This insulator carries one source's four poles in an 800 A, 480 V switch, close to arcs. Datum: x from its middle, y from the switch's middle, z from the cabinet's back.

- Poles: x ±47.5, ±142.5.
- Steel deck: z 20, open within x ±175, y 206 to 380; M6 bolts at x ±201.5, y 235 and 350.
- Terminals, 52 wide, y 279 to 396, on z 81: M8 at y 335, and at ±9.5, y 367.5. Two more lug bolts, tapped into each terminal, end at its underside at ±9.5, y 386.5.
- Load bars, upper face z 55.5: M8 at y 197, 300. Their lug's bolt heads reach z 63 at y 392 and 411; keep 25.4 mm of air to the terminals.
- Shaft, 13.9 diameter: y 205, z 110.
- Magnets, 44 × 20: y 258, seat z 83, M5, pulling 0.5 kN.
- Chute walls, 3 thick: ±31 from each pole, y 262 to 348; M4 at ±38.2, y 320.
- Barriers, 3 thick, between poles and at one end (x -190 for one source, 190 for the other): y 263 to 371, down to z 91.

A fault puts 1.1 kN across a load-bar bolt. We need 1,200 a year.

The block must insulate, resist arcs and hold some thirty threads in place. I compression mould it in BMC, parted at the top of its floor, with 0.5° of draft. Steel inserts take the threads. The shaft's bearings and the long bolt holes are drilled in one jig, because they set the alignment.

The floor is 6 thick, on 5 mm ribs. The outer two stand on the deck along their length. The inner three span its opening and rest on 18 mm of deck at the rear but only 0.5 at the front, so there the outer two must carry the load. Walls 9 thick rise between the poles to z 102 and leave 2.6 mm each side of a barrier's groove. Bosses reach down to the load bars, tied to the walls by ribs 7 thick and 24 deep from the floor's top, which take the sideways fault load.

At each terminal the floor runs on to y 404. Air must then go 8 along it, 6 round its edge and 12 down to the bolt heads, about 26 mm. Without it, straight down from the terminal, it would be 18. Low lips along two sides of the magnets' seats keep them from turning.

The model, in FreeCAD:

```python
"""Contact block. Compression moulded, parted at the top of its floor. The holes for the shaft and the long bolts are drilled."""

import FreeCAD as App
import Part
from FreeCAD import Vector
from math import atan2, cos, pi, radians, sin, sqrt, tan

HEIGHT = 1727
SHEET = 1.5  # 16 gauge, bent at a radius of one thickness
FOOT_H = 5
FLOOR = FOOT_H + SHEET
POLE_PITCH = 95
POLES = [POLE_PITCH * k for k in (-1, 0, 1, 2)]  # A, B, C, neutral
BLOCK_X = POLE_PITCH / 2
BAYS = [x - BLOCK_X for x in POLES]
WALLS = [POLE_PITCH * k for k in range(-2, 3)]
SPACER_H = 12
BASE_Z = FLOOR + SPACER_H
DECK = BASE_Z + SHEET
DRAFT = 0.5
SLOPE = tan(radians(DRAFT))
BLOCK_REAR, BLOCK_FRONT, BLOCK_TOP, BLOCK_FLOOR = 186, 382, 81, 6
WALL_T, WALL_TOP, RIB_T = 9, 102, 5
BLOCK_FILLET, RIB_FILLET, GROOVE_FILLETS = 2.5, 3, (1, 0.5)  # along the floor; between ribs and bosses; in the barriers' and the cheeks' grooves
BLOCK_HALF = WALLS[-1] + WALL_T / 2
POST_OUT, POST_D, POST_HOLE, BOSS_D = 7, 17, 7, 21
BLOCK_POSTS = [(s * (BLOCK_HALF + POST_OUT), y) for s in (-1, 1) for y in (235, 350)]
BARRIER_GROOVE, CHEEK_GROOVE = (262, 372, 12), (262, 348, 3)  # from, to, depth
INSERTS = {8: (12, 11.2, 15), 5: (8, 7.5, 10), 4: (6.5, 6, 8)}  # by thread: outside, hole, length
BOSS_DEEP = INSERTS[8][2] + 6
HANGERS, HANGER_RIB = (197, 300), (7, 24)  # bosses for the load bars; thickness and depth of the ribs that tie them to the walls
APRON_W, APRON_END = 68, 404  # the floor runs on between each terminal and the bolts of the load lug below it
BAR_T = 10
TERMINAL_BOLT = 335
LUG_Y = 377
TERMINAL_TOP = BLOCK_TOP + BAR_T
LOAD_Z = 45.5
LOAD_TOP = LOAD_Z + BAR_T
TIP_T = 3
BLADE_T = 10
BLADE_H = 26
PAIR_T = 2 * BLADE_T
SHAFT = (205, TERMINAL_TOP + 2 * TIP_T + BLADE_H / 2)
SHAFT_HOLE = 14
HOLD_REACH = 53
HOLD_LONG = 20
HOLD_W = 44
HOLD_Y, HOLD_Z = SHAFT[0] + HOLD_REACH, BLOCK_TOP + 2
LUG_BOLTS = 19
CHEEK_T = 3
CHEEK_X = 29.5
CHUTE_SCREW, CHEEK_FOOT = (38.2, 320), (10, 16, 4)  # x, y; reach, length, height


def outline(points, z=0):
    """The edges of a polygon; a corner with a third number is rounded to that radius."""
    places = [Vector(p[0], p[1], z) for p in points]
    turns = []
    for i, p in enumerate(points):
        here, radius = places[i], p[2] if len(p) == 3 else 0
        if radius:
            back = (places[i - 1] - here).normalize()
            on = (places[(i + 1) % len(places)] - here).normalize()
            half = back.getAngle(on) / 2
            reach = radius / tan(half)
            middle = here + (back + on).normalize() * (radius / sin(half) - radius)
            turns.append((here + back * reach, middle, here + on * reach))
        else:
            turns.append((here, None, here))
    edges = []
    for (start, middle, end), following in zip(turns, turns[1:] + turns[:1]):
        if middle is not None:
            edges.append(Part.Arc(start, middle, end).toShape())
        if (following[0] - end).Length > 1e-6:
            edges.append(Part.LineSegment(end, following[0]).toShape())
    return edges


def loft(low, high):
    """The solid between two outlines with the same run of edges."""
    faces = [Part.Face(Part.Wire(low)), Part.Face(Part.Wire(high))]
    for a, b in zip(low, high):
        if isinstance(a.Curve, Part.Circle):
            faces += Part.makeLoft([Part.Wire([a]), Part.Wire([b])], False, True).Faces
        else:
            p, q = [v.Point for v in a.Vertexes], [v.Point for v in b.Vertexes]
            faces.append(Part.Face(Part.makePolygon([p[0], p[1], q[1], q[0], p[0]])))
    return Part.Solid(Part.Shell(faces))


def rectangle(x, y, z, width, length, radius=0):
    return outline([(x + i * width / 2, y + j * length / 2, radius) for i, j in ((-1, -1), (1, -1), (1, 1), (-1, 1))], z)


def pad(x, y, z, width, length, high, radius=0, slope=SLOPE):
    """A rectangle extruded with draft, downwards if high is negative."""
    inset = abs(high) * slope
    return loft(rectangle(x, y, z, width, length, radius),
                rectangle(x, y, z + high, width - 2 * inset, length - 2 * inset, radius - inset if radius else 0))


def peg(x, y, z, d, high):
    """A circle of diameter d extruded with draft, downwards if high is negative."""
    return Part.makeCone(d / 2, d / 2 - abs(high) * SLOPE, abs(high), Vector(x, y, z), Vector(0, 0, 1 if high > 0 else -1))


def corners(across, along, about=(0, 0)):
    return [(about[0] + i * across / 2, about[1] + j * along / 2) for i in (-1, 1) for j in (-1, 1)]


def shifted(points, by):
    return [(x + by[0], y + by[1]) for x, y in points]


LUG_HOLES = corners(LUG_BOLTS, LUG_BOLTS)
INNER_ROW, OUTER_ROW = LUG_HOLES[::2], LUG_HOLES[1::2]
BLOCK_INSERTS = [p for x in BAYS for p in [(x, TERMINAL_BOLT)] + shifted(INNER_ROW, (x, LUG_Y))]
CHUTE_INSERTS = [(x + s * CHUTE_SCREW[0], CHUTE_SCREW[1]) for x in BAYS for s in (-1, 1)]
BLOCK_MIDDLE, BLOCK_LONG = (BLOCK_REAR + BLOCK_FRONT) / 2, BLOCK_FRONT - BLOCK_REAR
YOKE_SEATS, HANGER_BOSSES = [(x, HOLD_Y) for x in BAYS], [(x, y) for x in BAYS for y in HANGERS]


def lying_at(shape, z):
    return [e for e in shape.Edges if all(abs(v.Z - z) < 0.01 for v in e.Vertexes)]


def block_plan(z):
    """The outline of the block at a height above the parting, drawn in by the draft."""
    d = z * SLOPE
    half, rear, front = BLOCK_HALF - d, BLOCK_REAR + d, BLOCK_FRONT - d
    inner, outer = BLOCK_FILLET + d, BLOCK_FILLET - d
    aprons = [(x + s * (APRON_W / 2 - d), y, r) for x in BAYS
              for s, y, r in ((-1, front, inner), (-1, APRON_END - d, outer), (1, APRON_END - d, outer), (1, front, inner))]
    return outline([(-half, rear), (-half, front), *aprons, (half, front), (half, rear)], z)


def crossing(x, y, width, length, deep):
    """The blends in the four corners where a rib crosses another or a boss. They open with the draft."""
    a, b = width + 2 * RIB_FILLET, length + 2 * RIB_FILLET
    web = Part.makeBox(a, b, deep, Vector(x - a / 2, y - b / 2, 0))
    return web.cut([Part.makeCone(RIB_FILLET, RIB_FILLET + deep * SLOPE, deep, Vector(*p, 0)) for p in corners(a, b, (x, y))])


def hanger_boss(x, y):
    """A boss for a load bar, blended into its rib on both sides."""
    deep = HANGER_RIB[1]
    across = HANGER_RIB[0] / 2 + RIB_FILLET
    along = sqrt((BOSS_D / 2 + RIB_FILLET) ** 2 - across ** 2)
    turn = atan2(across, along)
    ends = []
    for z in (0, deep):
        boss, blend = BOSS_D / 2 - z * SLOPE, RIB_FILLET + z * SLOPE
        edges = []
        for s in (1, -1):
            def at(cx, cy, r, angle):
                return Vector(x + s * (cx + r * cos(angle)), y + s * (cy + r * sin(angle)), z)

            for cx, cy, r, a, b in ((along, across, blend, -pi / 2, turn - pi),
                                    (0, 0, boss, turn, pi - turn),
                                    (-along, across, blend, -turn, -pi / 2)):
                edges.append(Part.Arc(at(cx, cy, r, a), at(cx, cy, r, (a + b) / 2), at(cx, cy, r, b)).toShape())
            edges.append(Part.LineSegment(at(-along, across, blend, -pi / 2), at(-along, -across, blend, pi / 2)).toShape())
        ends.append(edges)
    return [loft(*ends), peg(x, y, deep, BOSS_D - 2 * deep * SLOPE, BLOCK_TOP - LOAD_TOP - deep)]


def block_underside():
    """The contact block's floor with its ribs, bosses and posts, all blended. It lies upside down on the parting."""
    lug_y, outer_rib, high = LUG_Y - LUG_BOLTS / 2, BLOCK_HALF - RIB_T / 2, BLOCK_TOP - DECK
    ribs = [-outer_rib, *WALLS[1:-1], outer_rib]
    parts = [pad(x, BLOCK_MIDDLE, 0, RIB_T, BLOCK_LONG - 2, high) for x in WALLS[1:-1]]
    # the outer ribs start too thick; the block's plan trims them
    parts += [pad(s * (outer_rib + 1.5 * RIB_T), BLOCK_MIDDLE, 0, 4 * RIB_T, BLOCK_LONG - 2, high) for s in (-1, 1)]
    for y, thick, deep in [(lug_y, RIB_T - 1, BOSS_DEEP - 3)] + [(y, *HANGER_RIB) for y in HANGERS]:
        parts.append(pad(0, y, 0, 2 * outer_rib, thick, deep))
        parts += [crossing(x, y, RIB_T, thick, deep) for x in ribs]
    for x, rib in zip(WALLS, ribs):
        parts.append(pad(x, CHUTE_SCREW[1], 0, POLE_PITCH - 2 * CHUTE_SCREW[0] + 15, 15, BLOCK_FLOOR + 8, 7.5))
        parts.append(crossing(rib, CHUTE_SCREW[1], RIB_T, 15, BLOCK_FLOOR + 8))
    for x in BAYS:
        parts.append(pad(x, lug_y, 0, LUG_BOLTS + BOSS_D, BOSS_D, BOSS_DEEP, 5))
        parts.append(crossing(x, lug_y, LUG_BOLTS + BOSS_D, RIB_T - 1, BOSS_DEEP - 3))
    for x, y in HANGER_BOSSES:
        parts += hanger_boss(x, y)
    under = parts[0].multiFuse(parts[1:]).removeSplitter()

    pegs = [peg(x, TERMINAL_BOLT, 0, BOSS_D, BOSS_DEEP) for x in BAYS]
    pegs += [peg(x, y, 0, 16, BLOCK_FLOOR + 8) for x, y in YOKE_SEATS]
    floor = Part.makeBox(3 * BLOCK_HALF, 2 * BLOCK_LONG, BLOCK_FLOOR, Vector(-1.5 * BLOCK_HALF, BLOCK_MIDDLE - BLOCK_LONG, 0))
    under = floor.multiFuse([under] + pegs).removeSplitter()
    # all but the long edges round the floor itself
    under = under.makeFillet(BLOCK_FILLET, [e for e in lying_at(under, BLOCK_FLOOR) if e.Length < BLOCK_LONG])
    under = under.common(loft(block_plan(0), block_plan(high)))

    under = under.multiFuse([peg(x, y, 0, POST_D, high) for x, y in BLOCK_POSTS]).removeSplitter()
    beside_posts = [e for e in under.Edges
                    if e.BoundBox.ZLength > high - 1
                    and abs(abs(e.CenterOfMass.x) - BLOCK_HALF) < 1
                    and BLOCK_REAR + 10 < e.CenterOfMass.y < BLOCK_FRONT - 10]
    return under.makeFillet(RIB_FILLET, beside_posts)


drilled = True

bay, high = POLE_PITCH - WALL_T, WALL_TOP - BLOCK_TOP
side = [(bay / 2, BLOCK_TOP, BLOCK_FILLET), (bay / 2 + high * SLOPE, WALL_TOP)]
cheeks = [x + s * (CHEEK_X + CHEEK_T / 2) for x in BAYS for s in (-1, 1)]

block = pad(0, BLOCK_MIDDLE, BLOCK_TOP, 2 * BLOCK_HALF, BLOCK_LONG, high)
block = block.fuse(block_underside().mirror(Vector(0, 0, BLOCK_TOP / 2), Vector(0, 0, 1))).removeSplitter()

troughs = []
for x in BAYS:  # a trough for each pole leaves the walls
    trough = Part.Face(Part.Wire(outline([(x + s * p[0], *p[1:]) for s in (1, -1) for p in side[::s]])))
    trough.rotate(Vector(0, 0, 0), Vector(1, 0, 0), 90)
    troughs.append(trough.extrude(Vector(0, HEIGHT, 0)))
block = block.cut(troughs)
block = block.cut([pad(x, CHUTE_SCREW[1], BLOCK_TOP, bay, CHEEK_FOOT[1] + 2, CHEEK_FOOT[2], slope=-SLOPE) for x in BAYS])  # flats for the chutes' feet
block = block.removeSplitter()

added = []
for x in WALLS[:2] + WALLS[3:]:  # bearings of the shaft
    added.append(loft(rectangle(x, SHAFT[0], WALL_TOP, WALL_T - 0.5, 36), rectangle(x, SHAFT[0], SHAFT[1] + 14, WALL_T - 1, 18)))
for x, y in YOKE_SEATS:  # seats, whose lips keep the yokes from turning
    seat = pad(x, y, BLOCK_TOP, PAIR_T, HOLD_LONG + 7, HOLD_Z + 2.5 - BLOCK_TOP)
    added.append(seat.cut(pad(x, y, HOLD_Z + 2.5, HOLD_W, HOLD_LONG + 0.6, -2.5)))
block = block.multiFuse(added).removeSplitter()

cuts = [peg(*p, BLOCK_TOP, 11, -2) for x in BAYS for p in shifted(OUTER_ROW, (x, LUG_Y))]  # under the bolts' tips
for (start, end, deep), z, places, radius in zip((BARRIER_GROOVE, CHEEK_GROOVE), (WALL_TOP, BLOCK_TOP), (WALLS, cheeks), GROOVE_FILLETS):
    for x in places:
        groove = pad(x, (start + end) / 2, z, CHEEK_T + 0.4, end - start + 0.4, -deep)
        cuts.append(groove.makeFillet(radius, lying_at(groove, z - deep)))
for d, z, centres, way in ((8, BLOCK_TOP, BLOCK_INSERTS, -1), (8, LOAD_TOP, HANGER_BOSSES, 1), (5, HOLD_Z, YOKE_SEATS, -1), (4, BLOCK_TOP, CHUTE_INSERTS, -1)):
    _, hole, deep = INSERTS[d]
    cuts += [peg(x, y, z, hole, way * (deep + 2)) for x, y in centres]
if drilled:
    cuts += [Part.makeCylinder(POST_HOLE / 2, HEIGHT, Vector(x, y, 0)) for x, y in BLOCK_POSTS]
    cuts.append(Part.makeCylinder((SHAFT_HOLE + 0.2) / 2, 2 * HEIGHT, Vector(-HEIGHT, *SHAFT), Vector(1, 0, 0)))
block = block.cut(cuts)

result = block.removeSplitter()
Part.show(result)
```
